At the foot of a pallet lifter's welded frame, this piece carries the housing of the belt's drive pulley. Measured from the pulley's axis, the end plate it is welded to lies 45 mm below, and the cross plates at its sides are 135 mm apart. The housing, 135 mm wide and 89 mm high, needs four M8 threads at 55 mm to each side and 30 mm up and down, and two 6 mm dowels at 55 mm to each side. Its seat must lie true to the frame's rail seats. The belt pulls up with 2,600 N, 25 mm in front of the seat, and the drive turns against it with 86 N m. On the back, a junction box needs two M4 threads 21 mm above and below the axis, and an earth screw needs one 60 mm to the side and 15 mm up. Yearly volume: 120.

Welding distorts the frame, so the seat is cut afterwards and must stand clear of the beads. I mill the piece from S235 plate, which welds easily, as a 10 mm plate 95 mm high with a raised face 80 mm high. The face is 16 mm above the back, so it stands 6 mm proud and the cutter runs over the welds.

The 16 mm also give each M8 thread a length of two diameters. The loads are mild. The pull's 65 N m, shared by two pairs of screws 60 mm apart, puts about 540 N on each screw of the loaded pair. If the joint ever slipped, belt and torque would put 1,300 + 86 / 0.11 = 2,080 N on one dowel, or 74 N/mm² in shear.

All holes go right through, so the M4 threads can be used from the back, and the dowel holes are reamed for a press fit.

CAD program (build123d, mm):

```python
"""Drive mount."""

from build123d import *

DOWEL_PRESS = 5.97
LEAD_IN = 0.5
COLUMN = 50
COLUMN_Y = 130
COLUMN_IN = COLUMN_Y - COLUMN / 2
AXLE_IN = 45  # from an end plate to its pulley's axis
CROSS_H, CROSS_T = 95, 10
MOUNT_H, MOUNT_T = 80, 16  # each pulley housing sits on the raised face of a mount, which is welded to the end plate between two cross plates
HOUSING_W = 135
HOUSING_SCREWS = [(x, y) for x in (-55, 55) for y in (-30, 30)]
HOUSING_DOWELS = [(-55, 0), (55, 0)]
JUNCTION_SCREWS = [(0, -21), (0, 21)]
EARTH_AT = (60, 15)
ON_FLOOR = (Align.CENTER, Align.CENTER, Align.MIN)


def hole(diameter, depth):
    Cylinder(diameter / 2, depth, align=(Align.CENTER, Align.CENTER, Align.MAX), mode=Mode.SUBTRACT)


def fitted_hole(diameter, depth):
    """A reamed or bored hole with its lead-in."""
    hole(diameter, depth)
    Cone(diameter / 2, diameter / 2 + LEAD_IN, LEAD_IN, align=(Align.CENTER, Align.CENTER, Align.MAX), mode=Mode.SUBTRACT)


def outline(corners):
    """A face through corners (x, y) or (x, y, radius)."""
    with BuildSketch() as face:
        with BuildLine():
            Polyline(*[c[:2] for c in corners], close=True)
        make_face()
        for c in corners:
            if len(c) > 2:
                fillet(face.vertices().sort_by_distance((*c[:2], 0))[0], c[2])
    return face.sketch


def box_corners(x0, y0, x1, y1, *radius):
    return [(x0, y0, *radius), (x1, y0, *radius), (x1, y1, *radius), (x0, y1, *radius)]


CROSS_W = COLUMN_IN - HOUSING_W / 2
CROSS_OUTLINE, MOUNT_OUTLINE = (box_corners(-width / 2, -AXLE_IN, width / 2, CROSS_H - AXLE_IN) for width in (CROSS_W, HOUSING_W))


def make_idler_mount():
    with BuildPart() as mount:
        extrude(outline(MOUNT_OUTLINE), amount=CROSS_T)
        Box(HOUSING_W, MOUNT_H, MOUNT_T, align=ON_FLOOR)
        with Locations((0, 0, MOUNT_T)):
            with Locations(*HOUSING_SCREWS):
                hole(8, MOUNT_T)
            with Locations(*HOUSING_DOWELS):
                fitted_hole(DOWEL_PRESS, MOUNT_T)
    return mount.part


with BuildPart() as mount:
    add(make_idler_mount())
    with Locations((0, 0, MOUNT_T)), Locations(*JUNCTION_SCREWS, EARTH_AT):
        hole(4, MOUNT_T)

result = mount.part
```
